Design the bony core of a robot hand's little fingertip. Datum: its hinge axis in the middle plane; x to the tip, y to the palm, mm.

- Hinge: two flanged bushes, seat Ø3.5, flanges seated 7.6 apart. The fork's ears have radius 3.5.
- Curling: Ø2 pin at (−3.89, −3.15), with a link 2.65 either side of the middle. Two spring hangers on the same pin lie within ±1.13 and reach back toward the knuckle. The spring's anchor sits on the hinge pivot between the bushes, within ±0.6, and reaches back too.
- Open stop: the previous segment's shoulder at x=−0.1, from y=−6.4 toward the back.
- A soft pad, 1.2 thick and 3.5 at the very tip, will cover the palm side and tip. Its edge runs (7.6, 14), (7.2, −1.6), (18.8, −0.6), (22, −13).
- The tip with its pad stays within x=42.
- 10 N on the pad at x=28 puts about 80 N on the pin.
- 1,000 a year, indoors.

The outside is a curved fingertip and the inside needs a narrow slot, so I die-cast it in A380 and machine only the joint. Walls lean 1.5° from the middle plane.

The tip with its pad ends at x = 38.5. Under the pad the core lies 1.2 mm below that surface, and 3.5 mm at the very tip. The bare back carries a shallow flat.

At the hinge, a lug of radius 3 is cast 8 mm wide and spot-faced to 7.6 mm for the bush flanges. Behind x = −1 it narrows to a tongue 5.2 mm wide, so the links pass beside it. The pin's eye has a radius of 2.1 mm, which leaves 1.1 mm of wall round the hole.

A slide forms a slot about 2.5 mm wide for the two hangers and the anchor, and runs on to x = 11.5 to hollow the segment. The shoulder that meets the open stop is left without draft, so it bears over its full width.

CAD program (FreeCAD, mm):

```python
"""Short end segment."""

import math
import FreeCAD as App
import Part
from FreeCAD import Vector


def polar(radius, angle, about=(0, 0)):
    return (about[0] + radius * math.cos(math.radians(angle)), about[1] + radius * math.sin(math.radians(angle)))


def heading(a, b):
    return math.degrees(math.atan2(b[1] - a[1], b[0] - a[0]))


DRAFT = 1.5  # cast and moulded walls lean in from their parting line
SLOPE = math.tan(math.radians(DRAFT))
PIN_D = 2
BUSH_D = 3.5
END_LENGTH = {"index": 46.5, "middle": 49.3, "ring": 46.5, "little": 38.5}
END_PIN = polar(5, -141)
TONGUE_HALF, LUG_HALF, LUG_R, PIN_LUG_R, LUG_SEAT_D = 2.6, 3.8, 3, 2.1, 6  # the links lie beside the tongue, the bushes' flanges on the lug
CAST_LUG_HALF, LUG_FLAT, HOOK_SLOT, WAIST_R = 4, -1, 1.25, 1
EAR_R, JOINT_GAP = 3.5, 0.35
STOP_EDGE = -6.4
PAD_T = 1.2
TIP_CAP, TIP_DOME, TIP_CUSHION = 18.5, 7.5, 3.5
END_ROOT_ROWS = [(-1, -9.6, 5.4, 6.1, 3), (7, -8.8, 5.8, 6.4, 2.6)]
END_ROWS = [(0.33, -7.2, 6, 6.2, 2.4), (0.49, -5.3, 4.8, 5.8, 2.2), (0.61, -3.7, 6, 5.8, 2.1), (0.75, -1.7, 7.7, 5.6, 2.1), (1, 1.2, 9.4, 4.7, 2.1)]  # x as a share of the length
BACK_FLAT = 0.3  # so much is taken off the crest of the back, which leaves a flat between two creases
END_SET = 0.22  # a shorter end segment bends so much less for each millimetre


def outline(corners, z=0, inset=0):
    """A polygon through corners (x, y) or (x, y, radius), listed anticlockwise, with its sides moved in by the inset."""
    points, ends, edges = [Vector(c[0], c[1], z) for c in corners], [], []
    for k, corner in enumerate(corners):
        p = points[k]
        a, b = (points[k - 1] - p).normalize(), (points[(k + 1) % len(points)] - p).normalize()
        half = math.acos(a.dot(b)) / 2
        between = (a + b).normalize()
        turn = 1 if b.cross(a).z > 0 else -1
        p = p + between * (turn * inset / math.sin(half))
        if len(corner) < 3:
            ends.append((p, None, p))
            continue
        radius = corner[2] - turn * inset
        run = radius / math.tan(half)
        ends.append((p + a * run, p + between * (radius * (1 / math.sin(half) - 1)), p + b * run))
    for (start, middle, end), following in zip(ends, ends[1:] + ends[:1]):
        if middle is not None:
            edges.append(Part.Arc(start, middle, end).toShape())
        if (following[0] - end).Length > 1e-6:
            edges.append(Part.LineSegment(end, following[0]).toShape())
    return Part.Wire(edges)


def belt(circles, z=0, inset=0):
    """The outline of a band round circles (centre, radius), listed anticlockwise. It bends inward round a circle of negative radius."""
    circles = [(centre, radius - inset) for centre, radius in circles]
    pairs = list(zip(circles, circles[1:] + circles[:1]))
    normals = [heading(a, b) - math.degrees(math.acos(round((ra - rb) / math.dist(a, b), 9))) for (a, ra), (b, rb) in pairs]
    edges = []
    for k, ((a, ra), (b, rb)) in enumerate(pairs):
        wrap = (normals[k] - normals[k - 1]) % 360 - (360 if ra < 0 else 0)
        arc = [Vector(*polar(ra, normals[k - 1] + wrap * f, a), z) for f in (0, 0.5, 1)]
        edges.append(Part.Arc(*arc).toShape())
        end = Vector(*polar(rb, normals[k], b), z)
        if (end - arc[2]).Length > 1e-6:
            edges.append(Part.LineSegment(arc[2], end).toShape())
    return Part.Wire(edges)


def waist(first, second, radius):
    """The hollow that rounds the notch between two circles (centre, radius), on the left of the way from the first to the second."""
    (a, ra), (b, rb) = first, second
    span = math.dist(a, b)
    centre = polar(ra + radius, heading(a, b) + math.degrees(math.acos((span**2 + (ra + radius) ** 2 - (rb + radius) ** 2) / (2 * span * (ra + radius)))), a)
    return centre, -radius


def leaning(profile, height, slope=SLOPE):
    """A solid that leans in from z = 0, both ways; profile(z, inset) draws its outline."""
    return Part.makeLoft([profile(z, abs(z) * slope) for z in (-height, 0, height)], True, True)


def channel(*stations):
    """A cored passage along x through stations (x, y0, y1, half width, corner radius)."""
    wires = []
    for x, y0, y1, half, r in stations:
        wire = outline([(y0, -half, r), (y1, -half, r), (y1, half, r), (y0, half, r)])
        wire.Placement = App.Placement(Vector(x, 0, 0), App.Rotation(Vector(1, 1, 1), 120))
        wires.append(wire)
    return Part.makeLoft(wires, True, True)


def bush_seat(at):
    """A reamed bore for two bushes, with a spot face for each flange."""
    x, y = at
    bore = Part.makeCylinder(BUSH_D / 2, 2 * LUG_HALF, Vector(x, y, -LUG_HALF))
    faces = [Part.makeCylinder(LUG_SEAT_D / 2, 1, Vector(x, y, side * LUG_HALF), Vector(0, 0, side)) for side in (1, -1)]
    return bore.multiFuse(faces)


def spline(points, start, end):
    """A smooth cubic through points at even parameters, with the given derivatives at its ends."""
    last = len(points) - 1
    poles = [points[0], points[0] + start * (1 / 3), *points[1:-1], points[-1] - end * (1 / 3), points[-1]]
    for _ in range(40):
        for i in range(1, last):
            before, after = 3 if i == 1 else 2, 3 if i == last - 1 else 2
            poles[i + 1] = (points[i] * 12 - poles[i] * before - poles[i + 2] * after) * (1 / (12 - before - after))
    curve = Part.BSplineCurve()
    curve.buildFromPolesMultsKnots(poles, [4] + [1] * (last - 1) + [4], [float(k) for k in range(last + 1)], False, 3)
    return curve.toShape()


def section(x, y0, y1, deep, power, slope):
    """The outline across x: two halves of a superellipse of the given fullness, which lean in from z = 0 by the draft."""
    y, half, edges = (y0 + y1) / 2, (y1 - y0) / 2, []
    for high in (deep, -deep):
        lean = min(slope * deep, 0.6 * half)
        turns = [k * math.pi / 400 for k in range(401)]
        rise = [abs(math.sin(t)) ** (2 / power) if 0 < k < 400 else 0 for k, t in enumerate(turns)]
        fine = [Vector(x, y + (half - lean * r) * math.copysign(abs(math.cos(t)) ** (2 / power), math.cos(t)), high * r) for t, r in zip(turns, rise)]
        run = [0]
        for a, b in zip(fine, fine[1:]):
            run.append(run[-1] + (b - a).Length)
        points = [fine[0]]
        for k in range(1, 12):
            s = run[-1] * k / 12
            i = sum(r <= s for r in run) - 1
            points.append(fine[i] + (fine[i + 1] - fine[i]) * ((s - run[i]) / (run[i + 1] - run[i])))
        points.append(fine[-1])
        ways = [Vector(0, -lean, way * high).normalize() * (run[-1] / 12) for way in (1, -1)]
        edges.append(spline(points, *ways))
    return Part.Wire(edges)


def domed(a, b, depth):
    """Rows that run on from a toward b and close in a dome there."""
    out = []
    for f in (1, 0.99, 0.97, 0.93, 0.87, 0.8, 0.7, 0.6, 0.5, 0.4, 0.3, 0.2, 0.12):
        back = depth * (1 - math.sqrt(1 - f * f)) / (b[0] - a[0])
        x, y0, y1, half, fullness = (v + (u - v) * back for u, v in zip(a, b))
        y = (y0 + y1) / 2
        out.append((x, y + (y0 - y) * f, y + (y1 - y) * f, half * f, fullness))
    return out


def even(rows, count):
    """Rows at even steps, on curves that pass through the given ones and never overshoot them."""
    steps = [math.hypot(b[0] - a[0], max(abs(v - u) for u, v in zip(a[1:4], b[1:4]))) for a, b in zip(rows, rows[1:])]
    rates = [[(v - u) / h for u, v in zip(a, b)] for a, b, h in zip(rows, rows[1:], steps)]
    slopes = [rates[0], *([2 * p * q / (p + q) if p * q > 0 else 0 for p, q in zip(a, b)] for a, b in zip(rates, rates[1:])), rates[-1]]
    out = []
    for i in range(count):
        s, k = i * sum(steps) / (count - 1), 0
        while k < len(steps) - 1 and s > steps[k]:
            s, k = s - steps[k], k + 1
        t, h = s / steps[k], steps[k]
        out.append([(1 + 2 * t) * (1 - t) ** 2 * a + t * (1 - t) ** 2 * h * p + t * t * (3 - 2 * t) * b + t * t * (t - 1) * h * q
                    for a, b, p, q in zip(rows[k], rows[k + 1], slopes[k], slopes[k + 1])])
    return out


def steepness(rows, k, column):
    a, b = rows[max(k - 1, 0)], rows[min(k + 1, len(rows) - 1)]
    return math.hypot(1, (b[column] - a[column]) / (b[0] - a[0]))


def digit(rows, dome, wall=0):
    """A smooth solid along x through rows (x, y0, y1, half width, fullness), closed by a dome. With a wall: the room inside it, which runs past the open end."""
    if wall:
        rows = [[r[0], *(r[i] + wall * steepness(rows, k, i) * (1 if i == 1 else -1) for i in range(1, 4)), r[4]] for k, r in enumerate(rows)]
        rows[0][0] -= wall
        rows[-1][0] -= TIP_CUSHION
    rows = even([*rows[:-1], *domed(*rows[-2:], dome - 2.5 * wall)], 28)
    wires = [section(*r, SLOPE * min(max(steepness(rows, k, 1), steepness(rows, k, 2)), 4)) for k, r in enumerate(rows)]
    return Part.makeLoft(wires, True, False, False, 8)


def bed_for(zone, inner):
    """What a segment gives up to its rubber."""
    return leaning(lambda z, inset: outline(zone, z, inset), 12, -SLOPE).cut(inner)


def drafted(side_view, shoulder):
    """A side view that leans in from the parting line, but for the shoulder that a slide forms square."""
    return leaning(lambda z, inset: outline(side_view, z, inset), 12).fuse(shoulder).removeSplitter()


def end_rows(length):
    less = END_SET * (END_LENGTH["middle"] - length)
    return END_ROOT_ROWS + [(share * length, y0 - less * share, y1 - less * share, half, n) for share, y0, y1, half, n in END_ROWS]


def fingertip(length):
    """The outer form of an end segment with its pad. The flat on its back runs out before the tip's cap."""
    rows = end_rows(length)
    crest = [Vector(row[0], row[1] + cut, 0) for row, cut in ((rows[0], BACK_FLAT), (rows[2], BACK_FLAT), (rows[5], -BACK_FLAT))]
    circle = Part.Arc(*crest).toShape().Curve
    centre, radius = circle.Center, circle.Radius

    def side_view(z, inset):
        root, middle, cap = (centre + (p - centre) * (1 - inset / radius) + Vector(0, 0, z) for p in crest)
        rest = Part.makePolygon([cap, Vector(60, cap.y, z), Vector(60, 14, z), Vector(-3, 14, z), Vector(-3, root.y, z), root])
        return Part.Wire([Part.Arc(root, middle, cap).toShape(), *rest.Edges])

    return digit(rows, TIP_DOME).common(leaning(side_view, 12))


def finger_pad_zone(length):
    """Side view of the pad: the palm side, and the whole tip."""
    cap = length - TIP_CAP
    return [(7.6, 14), (7.2, -1.6, 4.5), (cap - 1.2, 0.13 * cap - 3.2, 2), (cap + 2, -13), (60, -13), (60, 14)]


def end_segment_core(length):
    """The slide that leaves the slot for the spring's hangers and anchor, and goes on to hollow the segment."""
    return channel((-10, -6.4, 4, HOOK_SLOT + 10 * SLOPE, 0.8), (1, -6.1, 3.6, HOOK_SLOT - SLOPE, 0.8), (0.3 * length, -4, 2.3, HOOK_SLOT - 0.3 * length * SLOPE, 0.7))


def end_lugs(pivot, pin):
    """A tongue that holds the link pin, waisted to clear the spring, and the wider lug for the bushes, which is cut back where the links pass."""
    x, y = pivot
    root = [((x + 1.2, y - 4.4), 1.5), ((x + 4.5, y + 1), 1.5)]
    wide = [(pivot, LUG_R), *root]
    long = [(pivot, LUG_R), waist((pin, PIN_LUG_R), (pivot, LUG_R), WAIST_R), (pin, PIN_LUG_R), *root]
    lug = leaning(lambda z, inset: belt(wide, z, inset), CAST_LUG_HALF)
    lug = lug.common(Part.makeBox(20, 20, 20, Vector(x + LUG_FLAT, y - 10, -10)))
    tongue = leaning(lambda z, inset: belt(long, z, inset), TONGUE_HALF)
    return lug.fuse(tongue).removeSplitter()


def end_segment_casting(length):
    shoulder = Part.makeBox(3, STOP_EDGE + 11, 24, Vector(0, -11, -12))
    casting = fingertip(length).common(drafted([(0, -12), (58, -12), (58, 12), (6.7, 12), (3.8, 1.2), (0, -1)], shoulder))
    ear = EAR_R + JOINT_GAP
    for side in (1, -1):
        casting = casting.cut(Part.makeCone(ear, ear + 12 * SLOPE, 12, Vector(0, 0, 0), Vector(0, 0, side)))
    casting = casting.cut(bed_for(finger_pad_zone(length), digit(end_rows(length), TIP_DOME, PAD_T)))
    casting = casting.fuse(end_lugs((0, 0), END_PIN)).removeSplitter()
    return casting.cut(end_segment_core(length))


def reamed_end(casting, pivot, pin):
    segment = casting.cut(bush_seat(pivot))
    segment = segment.cut(Part.makeCylinder(PIN_D / 2, 2 * TONGUE_HALF, Vector(*pin, -TONGUE_HALF)))
    return segment.removeSplitter()


length = END_LENGTH["little"]

result = reamed_end(end_segment_casting(length), (0, 0), END_PIN)
Part.show(result)
```
